Our fish container has thin plywood walls and must keep its load on ice for an hour at 35 °C. This part insulates one long side of the lower half.

Heights are from the container's underside. The side wall's inner face is 826.6 mm long between the end walls. A 6 mm floor lining, already in place, has its top at 10.2 mm. The lid's joint is at 345 mm; above it the lid's walls continue in the same planes, and the lid's own lining begins at 434.8 mm. Rivet tails stand 1.8 mm out of the plywood: eight on this side wall, and on the lid's wall above it four at 356 mm and four at 425 mm. The end walls' linings will be cut to fit between the two long ones.

A loose watertight liner stands inside, so the part stays mostly dry and is not scrubbed. It carries no load except the catch leaning on it. Every millimetre of thickness costs fish. Forty a year are needed.

Heat enters through the wall and through the lid's joint, so the lining has to cover both. I cut it by laser from 6 mm foam sheet as a plain rectangle and bond it to the plywood, where the soft foam gives way to the rivet tails.

It is 826.6 mm long, the full distance between the end walls. It stands on the floor lining and is 404.8 mm high, so it ends at 415 mm. That is 70 mm above the joint: the foam covers the gap from inside, and the lid slips down over it. The lid's lower rivet tails press the foam's free edge inward by up to 1.8 mm as they pass. About 20 mm remains below the lid's lining, so the lid closes without crushing the edge.

With foam of 0.035 W/m K, this piece of 0.33 m² passes about 68 W at 35 K. That melts some 0.7 kg of ice in an hour, which I accept in return for the room that a thin lining leaves for fish.

The part in CadQuery (millimetres):

```python
"""Side lining, drawn lying flat: x along the wall from its middle, y up from the lower edge, which stands 10.2 mm above the container's underside, and z toward the plywood."""

import cadquery as cq

CASE, LID_H, PANEL_T = (835, 590, 445), 100, 3
TUB_H = CASE[2] - LID_H
EDGE_T = 1.2
FOAM_T = 6
FOAM_RISE = 70
PANEL_L = CASE[0] - 2 * EDGE_T

WALL_FOOT = EDGE_T + PANEL_T
INNER_L = PANEL_L - 2 * PANEL_T
FOAM_H = TUB_H + FOAM_RISE - WALL_FOOT - FOAM_T
length = INNER_L
width = FOAM_H
thick = FOAM_T

result = cq.Workplane("XY").box(length, width, thick, centered=(True, False, False))
```
